On an automatic cart, four motor cables, together 25 mm across, rise on a wheel module's vertical steering axis, arch over at 120 mm radius and must then lie loose on a support while the module turns ±140° and twists them. Taking the steering axis as datum, the support hangs from the undersides of two 80 mm wide beams centred 112 and 570 mm along the vehicle; a girder's face stands 20 mm inboard, a gearbox at least 75 mm outboard, and moving parts and their cables come within 80 mm below the beams. The bundle curves away from about 650 mm onward, it weighs only a few kilograms, and twenty supports are needed a year.

The bundle has to twist freely, so nothing may clamp it here. It needs a smooth channel that keeps it away from the girder, the gearbox and the parts moving below.

I fold a plain U from 2 mm DC01, 70 mm wide and 60 mm deep. Inside, 66 mm gives the 25 mm bundle room to wander as it winds up. Outside, the trough fits the 95 mm or more between girder and gearbox, and it stays 20 mm above whatever moves below.

The legs point up and weld directly to both beams, so no brackets are needed. It is 530 mm long and runs from 110 mm, under the first beam, to 640 mm, just before the bundle curves away.

There are no slots or holes, because every edge would be one more place for moving cables to chafe. The two cut ends are left straight, to take push-on rubber edging.

The model, in FreeCAD:

```python
"""Loop trough. x runs along the vehicle; the origin is at mid-length on the underside, 375 mm along from the steering axis, 18 mm outboard of it and 60 mm below the beams."""

import math

import FreeCAD as App
import Part
from FreeCAD import Vector

TRAY_T = 2
TRAY_R = 3
TROUGH = (70, 60)
TROUGH_YS = (110, 640)
TROUGH_L = TROUGH_YS[1] - TROUGH_YS[0]


def u_edges(y, z, top, r):
    """An open U across x, from (-y, top) down to z and up to (y, top)."""
    k = r * (1 - math.sqrt(0.5))
    return [
        Part.LineSegment(Vector(0, -y, top), Vector(0, -y, z + r)).toShape(),
        Part.Arc(Vector(0, -y, z + r), Vector(0, -y + k, z + k), Vector(0, -y + r, z)).toShape(),
        Part.LineSegment(Vector(0, -y + r, z), Vector(0, y - r, z)).toShape(),
        Part.Arc(Vector(0, y - r, z), Vector(0, y - k, z + k), Vector(0, y, z + r)).toShape(),
        Part.LineSegment(Vector(0, y, z + r), Vector(0, y, top)).toShape(),
    ]


def folded_section(width, leg, t, r):
    """A folded U across x, its back on z = 0 and its legs up."""
    y = width / 2
    outer = u_edges(y, 0, leg, r + t)
    inner = u_edges(y - t, t, leg, r)
    right = Part.LineSegment(Vector(0, y, leg), Vector(0, y - t, leg)).toShape()
    left = Part.LineSegment(Vector(0, -y + t, leg), Vector(0, -y, leg)).toShape()
    return Part.Face(Part.Wire(outer + [right] + inner[::-1] + [left]))


section = folded_section(*TROUGH, TRAY_T, TRAY_R)
trough = section.translated(Vector(-TROUGH_L / 2, 0, 0)).extrude(Vector(TROUGH_L, 0, 0))

result = trough
Part.show(result)
```
